In a servo's gear train, this part takes the motor's motion and passes it on at lower speed, running greased on a fixed 0.99 mm pin at up to about 10,000 rpm. Heights start at its lower thrust face.

It is driven by a 12-tooth pinion 4.125 mm away, reaching from −0.1 to 0.8 mm. It drives a 44-tooth wheel 4.2 mm away, lying from 0.5 to 0.9 mm. Both meshes have module 0.15, a 20° pressure angle, and shifts of +0.4 on pinions and −0.4 on wheels. A washer lies under it at 0, and another gear turns on it at 1.0 mm. A fixed sleeve 1.6 mm across stands 4.2 mm away, below 0.5 mm. At motor stall its driving teeth carry 15.5 N. The yearly number is 4,000.

Centre distances settle the teeth: 55 − 12 = 43 on the wheel and 56 − 44 = 12 on the pinion. The pinion stands directly on the wheel with no gap for a hob to run out, so both are moulded as one piece in 16MnCr5, sintered and case-hardened.

The wheel is 6.6 mm across, which clears the sleeve by 0.09 mm. It is 0.4 mm thick, leaving 0.1 mm under the driven wheel. The pinion runs up to 0.9 mm, the far face of that wheel. A plain 1.5 mm hub continues to 1.0 mm, so the gear above rubs on a small ring and not on tooth ends. Both end faces are ground.

The bore is 1.0 mm, with 0.01 mm of play on the pin and 0.1 mm lead-ins. It leaves a 0.26 mm rim under the pinion's roots.

The model, in build123d:

```python
"""Gear 1. Compound gear n: the wheel of mesh n under the pinion of the next. With stock on both ends, and without the bore, it is the moulded blank."""

import math
from collections import namedtuple
from build123d import *

Mesh = namedtuple("Mesh", "module pinion wheel angle shift addendum clearance backlash z face")
MESH = {
    1: Mesh(0.15, 12, 43, 20, 0.4, 0.95, 0.35, 0.024, -0.8, 0.4),  # motor to gear 1, low on the first pin
    2: Mesh(0.15, 12, 44, 20, 0.4, 0.95, 0.35, 0.024, -0.3, 0.4),  # to gear 2, low on the second pin
    3: Mesh(0.15, 14, 42, 25, 0.3, 0.95, 0.2, 0.02, 0.2, 0.6),  # back to gear 3, high on the first pin
    4: Mesh(0.2, 12, 30, 25, 0.2, 0.95, 0.2, 0.02, 0.9, 1.25),  # to gear 4, high on the second pin
    5: Mesh(0.25, 11, 27, 25, 0.4, 0.9, 0.25, 0.02, 2.25, 2.45),  # to the output gear
}
WHEEL_CLEARANCE, PINION_FILLET, WHEEL_FILLET = 0.2, 0.25, 0.45  # the room in the wheels' roots and the heights of the root fillets, in modules
END_PLAY = 0.03
BORE_A = 1.0
BORE_B = 1.2
GEAR_BORE = {1: BORE_A, 2: BORE_B, 3: BORE_A, 4: BORE_B}  # sized by a drill and gauged once hard, as reamers start at 2 and bore wheels at 3
GEAR_HUB_D = {1: 1.5, 2: 1.8, 3: 1.9, 4: 2.2}  # a plain hub on each pinion is its thrust face
BORE_LEAD = 0.1
Bearing = namedtuple("Bearing", "bore d width ring z")
UPPER = Bearing(4.0, 7.0, 2.0, 4.75, 4.8)
GEAR_TOP = {1: MESH[3].z, 2: MESH[4].z, 3: MESH[5].z, 4: UPPER.z - END_PLAY}  # both ends of each gear are ground
UP = (Align.CENTER, Align.CENTER, Align.MIN)


def level(z):
    return Plane.XY.offset(z)


def polar(radius, degrees):
    return (radius * math.cos(math.radians(degrees)), radius * math.sin(math.radians(degrees)))


def half_section(corners):
    """The half section of a round piece, from its (radius, height) corners."""
    with BuildSketch(Plane.XZ) as section:
        Polygon(*corners, align=None)
    return section.sketch


def on(z, outline):
    return level(z) * outline


def toothed(mesh, teeth):
    """The outline of a mesh's pinion or wheel: involute flanks, full round roots, and a tooth on +X."""
    module = mesh.module
    shift, clearance, fillet_h = (mesh.shift, mesh.clearance, PINION_FILLET) if teeth == mesh.pinion else (-mesh.shift, WHEEL_CLEARANCE, WHEEL_FILLET)
    pitch_r, pressure, pitch = module * teeth / 2, math.radians(mesh.angle), 360 / teeth
    base_r, tip_r = pitch_r * math.cos(pressure), pitch_r + module * (mesh.addendum + shift)
    root_r = tip_r - module * (2 * mesh.addendum + clearance)
    foot_r = max(base_r, root_r + fillet_h * module)
    thickness = module * (math.pi / 2 + 2 * shift * math.tan(pressure)) - mesh.backlash / 2
    flank = []
    for r in (foot_r + (tip_r - foot_r) * (k / 5) ** 1.5 for k in range(6)):
        roll = math.acos(min(base_r / r, 1))
        flank.append((r, math.degrees(thickness / (2 * pitch_r) + math.tan(pressure) - pressure - math.tan(roll) + roll)))
    foot_a, tip_a = flank[0][1], flank[-1][1]
    with BuildSketch() as outline:
        with BuildLine():
            for turn in (k * pitch for k in range(teeth)):
                Spline([polar(r, turn - a) for r, a in flank])
                ThreePointArc(polar(tip_r, turn - tip_a), polar(tip_r, turn), polar(tip_r, turn + tip_a))
                Spline([polar(r, turn + a) for r, a in reversed(flank)])
                ThreePointArc(polar(foot_r, turn + foot_a), polar(root_r, turn + pitch / 2), polar(foot_r, turn + pitch - foot_a))
        make_face()
    return outline.sketch


def bore_section(diameter, length):
    """A bore with a lead-in at both ends."""
    r, c = diameter / 2, BORE_LEAD
    return half_section([(0, 0), (r + c, 0), (r, c), (r, length - c), (r + c, length), (0, length)])


n = 1
stock = 0.0
bored = True

wheel, pinion, length = MESH[n], MESH[n + 1], GEAR_TOP[n] - MESH[n].z
with BuildPart() as gear:
    extrude(on(-stock, toothed(wheel, wheel.wheel)), wheel.face + stock, dir=(0, 0, 1))
    extrude(on(wheel.face, toothed(pinion, pinion.pinion)), pinion.z + pinion.face - wheel.z - wheel.face, dir=(0, 0, 1))
    Cylinder(GEAR_HUB_D[n] / 2, length + stock, align=UP)
    if bored:
        revolve(bore_section(GEAR_BORE[n], length), Axis.Z, mode=Mode.SUBTRACT)

result = gear.part
```
